We need the small platform that holds the turning motor of a desktop robot arm. The motor hangs upright beneath it. Datum is the middle of the motor's body, at the upper face of its ears. The body is 22.6 mm along y and 12 mm along x; some batches run to 23 mm. Its ears have screw holes for M2 at y = ±14 mm. The upper part of the body must pass up through the platform. Two M3 posts at y = ±21 mm carry the platform, with nuts from below and heads 1.8 mm high on top. The arm turns above; over the posts, its lowest edges sweep 5.8 mm above the datum face, and nothing may touch them. Loads are a tilting moment of 0.076 N m and 0.18 N m of motor torque. Indoor use, 2,000 a year.

Height comes first: 5.8 mm, less the 1.8 mm post heads, leaves 4 mm for plate and air. A 3 mm sheet keeps 1 mm clear. It is acrylic, cut by laser in one pass.

The window is 23.2 x 12.4 mm, so a 23 mm body still goes in. The 2.3 mm ear holes leave 1.25 mm to the window's ends; that web is thin, but the ears clamp over it. The post holes are 3.3 mm.

I make the deck 36 mm wide so that 11.8 mm stands on each side of the window. That section has a modulus of 2 x 11.8 x 3²/6 = 35 mm³, so even the full 76 N mm would make only about 2 MPa. The length of 51 mm leaves 2.85 mm beyond each post hole. The corners are rounded to R9.

The part in FreeCAD (millimetres):

```python
"""Deck."""

import FreeCAD as App
import Part
from FreeCAD import Vector

SHEET = 3
M3_HOLE = 3.3
M2_HOLE = 2.3
INSIDE_R = 0.5
PLAY = 0.2  # on each side of a servo in its window
END_ROOM = 0.3  # at each end of it, so that a case of 23 fits too
SERVO_L = 22.6
SERVO_W = 12
SHAFT_OFFSET = 5.3  # from the middle of the body
EAR_PITCH = 28
WINDOW_L, WINDOW_W = SERVO_L + 2 * END_ROOM, SERVO_W + 2 * PLAY
DECK_L, DECK_W, DECK_R = 36, 51, 9
DECK_SCREW_PITCH = 42
DECK_SCREWS = [Vector(0, side * DECK_SCREW_PITCH / 2, 0) for side in (-1, 1)]
EARS = [Vector(SHAFT_OFFSET + side * EAR_PITCH / 2, 0, 0) for side in (-1, 1)]
# the motor's shaft on the deck, its body towards +y
BASE_SHAFT = App.Placement(Vector(0, -SHAFT_OFFSET, 0), App.Rotation(Vector(0, 0, 1), 90))


def rounded_plate(length, width, radius, x=0):
    """Plate of the sheet's thickness with round corners, its middle at x."""
    plate = Part.makeBox(length, width, SHEET, Vector(x - length / 2, -width / 2, 0))
    corners = [e for e in plate.Edges if e.BoundBox.ZLength > SHEET / 2]
    return plate.makeFillet(radius, corners)


def servo_seat():
    """Window and screw holes for a micro servo, about its shaft."""
    window = rounded_plate(WINDOW_L, WINDOW_W, INSIDE_R, SHAFT_OFFSET)
    holes = [Part.makeCylinder(M2_HOLE / 2, SHEET, ear) for ear in EARS]
    return Part.makeCompound([window] + holes)


seat = servo_seat()
deck = rounded_plate(DECK_L, DECK_W, DECK_R)
for screw in DECK_SCREWS:
    deck = deck.cut(Part.makeCylinder(M3_HOLE / 2, SHEET, screw))
deck = deck.cut(seat.transformed(BASE_SHAFT.toMatrix()))

result = deck
Part.show(result)
```
